A dividing head's worm runs in this hub, which also carries the crank's hole plate. Turning the hub must set the backlash and swing the worm out of its wheel. Lengths are from the body's right face, outward positive.

- Body: 32 mm bore; two opposite M5 threads on a 46 mm circle, the front one 24 degrees above the level of the bore's axis.
- Worm: 13.985 mm journal, its axis 5 mm behind the bore's. It must drop over 3 mm.
- A bronze ring, 21 mm across, bears on the hub at -21.5 mm with up to 670 N.
- Hole plate: 21 mm bore, 7 mm thick, back face at 10.5 mm, three M4 screws on a 32 mm circle round the worm.
- Two sector arms, 21.3 mm bore, 5 mm together, turn in front of it under a bowed clip that needs a groove 18 mm across and 2.5 mm wide.
- The crank arm starts at 31.5 mm.
- A 6 mm press-in oiler feeds journal and worm sump.
- 1,500 a year.

An eccentric hub does both jobs with one part. The worm's bore lies 5 mm off the hub's axis, so a turn of 52 degrees lowers the worm by 5 x sin 52 = 3.9 mm. Two arc slots for the M5 screws end the swing there and leave 4 degrees the other way to take up wear.

The nose is 31.96 mm across and reaches 21.5 mm into the body. At its thinnest it leaves 4 mm of wall beside the worm, and its end face takes the thrust. The 64 mm flange is 10.5 mm thick. The screw heads are sunk 5.5 mm in the slots, because the hole plate lies flat over them. To loosen them, the crank, the sector arms and the plate must come off first.

A 20.96 mm boss, centred on the worm, locates the plate and lets the sector arms turn. Its groove holds the clip, and it ends 5 mm short of the crank arm.

From the oiler in the rim, one passage leads to the journal, and another runs on through the nose to the sump.

Cast iron makes a good oiled bearing at hand speed, so no bush is needed. The hub is turned from bar, then milled and drilled. The worm's bore is honed to 14 mm, as the journal has only 0.015 mm of play in it.

CAD program (build123d, mm):

```python
"""Worm hub. z = 0 is the face that lies on the body."""

from math import cos, radians, sin
from build123d import *

RUN = 0.04
EDGE = 0.5
TAP_SHORT = 7
COARSE = {3: 0.5, 4: 0.7, 5: 0.8, 6: 1, 8: 1.25, 10: 1.5}  # ISO metric pitches
BODY_W = 91
SIDE = BODY_W / 2
OILER_D = 6
OILER_L = 6
OILWAY_D = 4.2
SHAFT_D = 14
WORM_COLLAR = (18, 22)
SPACER_T = 2
ECCENTRIC, HUB_D, HUB_SCREWS_R = 5, 32, 23
HUB_ARC = 56
HUB_SLOT_W, HUB_SINK_W, HUB_SINK, HUB_OILER_ANGLE, HUB_OILWAY_R = 5.5, 9.5, 5.5, 70, 11
HUB_X = WORM_COLLAR[1] + SPACER_T
HUB_FLANGE_D, BOSS_D, BOSS_END, CLIP_GROOVE_D, CLIP_GROOVE_W = 64, 21, 72, 18, 2.5
PLATE_T = 7
PLATE_X = 56
PLATE_SCREWS_R = 16
PLATE_FACE = PLATE_X + PLATE_T
RING_T = 2.5
CLIP_X = PLATE_FACE + 2 * RING_T
DOWN = (Align.CENTER, Align.CENTER, Align.MAX)
CUT = Mode.SUBTRACT


def polar(r, angle):
    return r * cos(radians(angle)), r * sin(radians(angle))


def across(x=0, y=0, z=0, angle=0):
    """A frame at (x, y, z) whose own z points along +x; angle turns it about that line."""
    return Pos(x, y, z) * Plane.YZ.location * Rot(0, 0, angle)


def rounds(start, *steps, mode=Mode.ADD):
    """Cylinders along z, end to end; each step is (diameter, where it ends)."""
    for d, end in steps:
        with Locations((0, 0, (start + end) / 2)):
            Cylinder(d / 2, abs(end - start), mode=mode)
        start = end


def tapped(d, depth, pitch=None):
    """A blind thread down from z = 0; its core hole goes two pitches further."""
    pitch = pitch or COARSE[d]
    rounds(1, (d, -depth), (d - pitch, -depth - 2 * pitch), mode=CUT)


def rims(piece, *places):
    """The circular edges at each (diameter, z)."""
    return [e for e in piece.edges().filter_by(GeomType.CIRCLE) for d, z in places
            if abs(2 * e.radius - d) < 0.15 and abs(e.arc_center.Z - z) < 0.01]


HUB_OILER = Rot(0, 0, HUB_OILER_ANGLE) * across(HUB_FLANGE_D / 2, 0, (PLATE_X - SIDE) / 2)


def hub_slot(middle, width):
    with BuildSketch() as slot:
        SlotArc(Edge.make_circle(HUB_SCREWS_R, start_angle=middle - HUB_ARC / 2, end_angle=middle + HUB_ARC / 2), width)
    return slot.sketch


top = PLATE_X - SIDE
with BuildPart() as hub:
    rounds(HUB_X - SIDE, (HUB_D - RUN, 0), (HUB_FLANGE_D, top))
    chamfer(rims(hub, (HUB_D, HUB_X - SIDE), (HUB_FLANGE_D, 0)), EDGE)
    for width, depth in ((HUB_SLOT_W, top), (HUB_SINK_W, HUB_SINK)):
        with BuildSketch(Plane.XY.offset(top)):
            add([hub_slot(middle, width) for middle in (0, 180)])
        extrude(amount=-depth, mode=CUT)
    with Locations((-ECCENTRIC, 0)):
        rounds(top, (BOSS_D - RUN, CLIP_X - SIDE), (CLIP_GROOVE_D, CLIP_X - SIDE + CLIP_GROOVE_W), (BOSS_D - RUN, BOSS_END - SIDE))
        Hole(SHAFT_D / 2)
        with Locations((0, 0, top)), PolarLocations(PLATE_SCREWS_R, 3):
            tapped(4, TAP_SHORT)
    with Locations(HUB_OILER):
        rounds(0, (OILER_D, -OILER_L - 1), (OILWAY_D, -HUB_FLANGE_D / 2), mode=CUT)
        with Locations((0, 0, -OILER_L - 1)):
            Cone(0, OILER_D / 2, 0.3 * OILER_D, align=DOWN, mode=CUT)
    with Locations(polar(HUB_OILWAY_R, HUB_OILER_ANGLE)):  # the oiler's overflow fills the sump that the worm dips in
        rounds(HUB_X - SIDE, (OILWAY_D, top / 2), mode=CUT)

result = hub.part
```
